A strut holds the rope pulley of a plate-loaded machine up behind its drive post. Take the post's rear face and the top of the floor rail as datums. The pulley's axis is then 161 mm behind and 760 mm up, and the pulley turns on a 22 mm boss that crosses the strut. The rope runs 60 mm to one side of the post's middle plane. On the post, a bearing housing reaches down to 669 mm, and the weight arm's axle plates reach up to 499 mm. The post is 80 mm wide. Both runs of rope pull nearly straight down, 4.5 kN together at full load. The machine stands in a gym, and 600 struts are needed each year.

The strut is a short cantilever: 4.5 kN at 161 mm bends it with 725 N·m. A 60 x 60 x 3 square tube in S235 sees 62 MPa from that, and the rope's 60 mm offset adds about 18 MPa. Square tube suits this load because it also resists the twist from the offset.

The free height on the post lies between 499 and 669 mm. I bring the strut in at 568 mm and rise at 50 degrees, which puts the pulley where it must be and leaves room above and below the joint.

The tube is sawn with one 50 degree mitre and one square end, 273 mm long on its centreline. The 22 mm hole goes through both side walls at 250 mm, so the boss is welded at two places. An 8 mm vent in the underside serves the hollow, which is closed at both ends.

The model, in CadQuery:

```python
"""Strut, drawn lying along x; on the machine x rises at 50 degrees.

The origin is on the post's rear face, 568 mm above the top of the floor rail.
"""

from math import radians, tan
import cadquery as cq

SQUARE = (60, 60, 3)
HALF_SQUARE = SQUARE[0] / 2
VENT = 8  # for hollows that welding closes
BOSS_D = 22
STRUT_ANGLE = 50
PULLEY_AT = 250
STRUT_L = 273


def tube(size, length, start=0, end=0):
    """A rectangular tube along x, with its ends mitred about z."""
    w, h, wall = size
    stock = cq.Workplane("YZ", origin=(-w, 0, 0))
    outer = stock.rect(w, h).extrude(length + 2 * w).edges("|X").fillet(2 * wall)
    inner = (
        stock.rect(w - 2 * wall, h - 2 * wall)
        .extrude(length + 2 * w)
        .edges("|X")
        .fillet(wall)
    )
    start_run = w * tan(radians(start))
    end_run = w * tan(radians(end))
    mitres = (
        cq.Workplane("XY")
        .polyline([
            (-start_run, -w),
            (length - end_run, -w),
            (length + end_run, w),
            (start_run, w),
        ])
        .close()
        .extrude(h, both=True)
    )
    return outer.cut(inner).intersect(mitres)


def holes(d, *places):
    return cq.Workplane("XY").pushPoints(places).circle(d / 2).extrude(SQUARE[1], both=True)


def vent(x, face):
    """A hole in the wall at y = face, which lets the welding gas out."""
    return cq.Workplane("XZ", origin=(x, face, 0)).circle(VENT / 2).extrude(VENT / 2, both=True)


strut = (
    tube(SQUARE, STRUT_L, start=STRUT_ANGLE)
    .cut(holes(BOSS_D, (PULLEY_AT, 0)))
    .cut(vent(4 * VENT, -HALF_SQUARE))
)

result = strut
```
